A hollow riser lifts the sensor of a gripper off its body and brings two sensing heads down to a moving steel target. It is split into halves; this is the front one. x counts forward from the seam, z up from the cylinder's axis.

- Body pocket: 13.2 mm wide, floor at z 15 with the target's channel open along its middle, 10.6 mm wide, front wall at x 16.5, corners of 3 mm radius.
- Sensing head: 8 x 8 x 2.8 mm, centred at x 11.4, range 2 mm. The target passes beneath, its top at z 14.7. The head comes in from the seam and must be replaceable.
- Top: a cap rests at z 44.5, with a rim 9.2 mm wide that enters by 2 mm.
- Inside: two leads of 1.5 mm, with slack to stow.
- The rear half has the same 13 mm width at the seam.
- The riser itself must not set off the head. Oil mist; 1,000 a year.

The head must not sense its own housing, so the riser is plastic. PA6 stands the oil and is tough enough for a snap catch.

Everything is drawn from the seam and narrows forward by 0.6°. The mould therefore opens along x with no slides. The half is 16.4 mm long and 13 mm wide, with walls of 1.6 mm, hollow and open at the seam and the top for the leads and their slack.

The head slides into a tunnel under a small shelf. Its floor is only 0.6 mm thick, so the middle of the head lies 1.0 mm from the target, or 1.5 mm when the head rises to the tunnel's roof. Both are within the 1.6 mm (0.81 x 2) that can be counted on. A catch on this springy floor snaps up behind the head. A window from the catch out through the end wall lets the mould form it, and later lets a pin push a spent head out, while a thin blade from the seam holds the catch down: its face is upright and doesn't yield to the push alone.

The part in CadQuery (millimetres):

```python
"""Riser front."""

"""Hollow, open at the seam (x = 0) and at the top; the head that senses "open" lies under its shelf."""

import math

import cadquery as cq

EDGE = 0.4
POCKET_X0 = 32
POCKET_Z = 15
SEAM_X, RISER_W, RISER_TOP, RISER_WALL, RISER_R, DRAFT = 48.5, 13, 44.5, 1.6, 3.2, 0.6
FRONT_L = SEAM_X - POCKET_X0 - 0.1
HEEL_W = 10.4
HEEL_H = 5
HEEL_WALL = 0.9
RISER_FLOOR = 0.6
HEAD_W = 8
HEAD_PLAY = 0.1
HEAD_Z = POCKET_Z + RISER_FLOOR + 0.25  # as drawn, just clear of the drafted floor and 1.15 over the target
CATCH_W, CATCH_L, CATCH_H = 3, 3, 0.6  # on the springy floor, snaps up behind a head


def tapered(x, z, width, height, length, taper):
    """A block along x from a rectangle centred at z, narrowing by the taper."""
    inset = 2 * length * math.tan(math.radians(taper))
    return (
        cq.Workplane("YZ", origin=(x, 0, z))
        .rect(width, height)
        .workplane(offset=length)
        .rect(width - inset, height - inset)
        .loft()
    )


def drafted(length, width, z0, z1, radius=0.0):
    """A block from the riser's seam along x, narrowing by the mould's draft, with its far upright corners rounded."""
    block = tapered(0, (z0 + z1) / 2, width, z1 - z0, length, DRAFT)
    if radius:
        block = block.faces(">X").edges("|Z").fillet(radius)
    return block


def riser_foot(length):
    """The part of a half that stands in the body's pocket, with a lead-in along its underside."""
    foot = drafted(length, RISER_W, POCKET_Z, RISER_TOP, RISER_R)
    return foot.faces("<Z").edges().sort(lambda e: e.positionAt(0.5).x)[1:].chamfer(EDGE)


def catch_x(length):
    return length - HEEL_WALL - HEAD_W - 2 * HEAD_PLAY


def head_tunnel(length):
    """Room for a sensing head at the end of a half that is so long, less the catch on its floor."""
    floor, x, top = POCKET_Z + RISER_FLOOR, catch_x(length), HEAD_Z + CATCH_H
    catch = (
        cq.Workplane("XZ")
        .polyline([(x, floor), (x, top), (x - 0.5, top), (x - CATCH_L, floor)])
        .close()
        .extrude(CATCH_W / 2, both=True)
    )
    tunnel = drafted(length - HEEL_WALL, HEEL_W - 2 * HEEL_WALL, floor, POCKET_Z + HEEL_H - HEEL_WALL, 0.9)
    return tunnel.cut(catch)


def catch_window(length):
    """From the catch out through floor and end wall: the mould forms the catch through it, and a pin pushes a spent head out."""
    x = catch_x(length)
    return tapered(x, HEAD_Z + CATCH_H - HEEL_H / 2, CATCH_W, HEEL_H, length - x, -DRAFT)


def riser_front_room():
    floor, width, length = POCKET_Z + RISER_FLOOR, RISER_W - 2 * RISER_WALL, FRONT_L - RISER_WALL
    return (
        head_tunnel(FRONT_L)
        .union(drafted(length, width, POCKET_Z + HEEL_H + HEEL_WALL, RISER_TOP + 1, RISER_R - RISER_WALL))
        .union(drafted(catch_x(FRONT_L) - CATCH_L, width, floor, RISER_TOP + 1))
    )


def riser_front_form():
    return riser_foot(FRONT_L).cut(catch_window(FRONT_L))


result = riser_front_form().cut(riser_front_room())
```
